- Service door in the flat rear wall of a patrol robot's plastic shell. Behind it are battery and extinguisher.
- Datum: centre of the doorway, which is 172 mm wide and 380 high with 12 mm corners.
- M4 threads in the shell, 94 mm to each side, at heights of -170, 0 and +170 mm.
- Fans and stop buttons begin 102 mm to each side.
- It carries an alarm sounder on its inside, centred 90 mm below the datum: 66 mm square, 140 g, M3 threads on a 53 mm square, with a mouth 54 mm across that must be heard.
- Warm air leaves near the top: at least 2,000 mm² of opening, with no gap a finger can enter.
- Taken off for every battery change.
- 100 a year.

A flat plate is enough, since the wall is flat. I make it 200 × 408 mm, which laps the opening by 14 mm all round and stays 2 mm short of fans and buttons. In 2 mm 5052-H32 it is stiff enough to be handled often and light enough to hold with one hand while the screws go in.

Everything else is laser work:

- Six 4.5 mm holes for the shell's threads.
- Five slots of 42 × 4 mm in front of the sounder, about 820 mm² open.
- Four 3.4 mm holes for the sounder's own screws.
- Six slots of 100 × 4 mm, centred 130 mm up, together about 2,380 mm². At 4 mm wide they keep fingers out.

The corners have a 16 mm radius. The cut edges are broken by 0.3 mm before painting, so that the coat holds on them and hands don't get cut.

The model, in FreeCAD:

```python
"""Door."""

import FreeCAD as App
import Part
from FreeCAD import Vector

DOOR = (200, 408)
DOOR_T = 2
DOOR_SCREWS = [(s * 94, y) for s in (-1, 1) for y in (-170, 0, 170)]
SPEAKER_Y, SPEAKER_PITCH = -90, 53
CLEAR = {3: 3.4, 4: 4.5, 5: 5.5, 6: 6.6, 8: 9}
SIDES = (-1, 1)


def grid(a):
    """The corners of a square about the origin."""
    return [(i * a / 2, j * a / 2) for i in SIDES for j in SIDES]


def hole(x, y, d):
    """A round cutter through the door."""
    return Part.makeCylinder(d / 2, DOOR_T, Vector(x, y, 0))


def slot(y, length, width):
    """A cutter for a slot along x, centred on x = 0, of the given overall length."""
    r = width / 2
    x = length / 2 - r
    edges = [
        Part.LineSegment(Vector(-x, y - r, 0), Vector(x, y - r, 0)).toShape(),
        Part.Arc(Vector(x, y - r, 0), Vector(x + r, y, 0), Vector(x, y + r, 0)).toShape(),
        Part.LineSegment(Vector(x, y + r, 0), Vector(-x, y + r, 0)).toShape(),
        Part.Arc(Vector(-x, y + r, 0), Vector(-x - r, y, 0), Vector(-x, y - r, 0)).toShape(),
    ]
    return Part.Face(Part.Wire(edges)).extrude(Vector(0, 0, DOOR_T))


door = Part.makeBox(*DOOR, DOOR_T, Vector(-DOOR[0] / 2, -DOOR[1] / 2, 0))
corners = [e for e in door.Edges if e.BoundBox.ZLength > DOOR_T / 2]
door = door.makeFillet(16, corners)

cutters = [hole(x, y, CLEAR[4]) for x, y in DOOR_SCREWS]
cutters += [hole(x, SPEAKER_Y + y, CLEAR[3]) for x, y in grid(SPEAKER_PITCH)]
cutters += [slot(SPEAKER_Y + (i - 2) * 8, 42, 4) for i in range(5)]
cutters += [slot(130 + (i - 2.5) * 10, 100, 4) for i in range(6)]  # vents

result = door.cut(cutters)
Part.show(result)
```
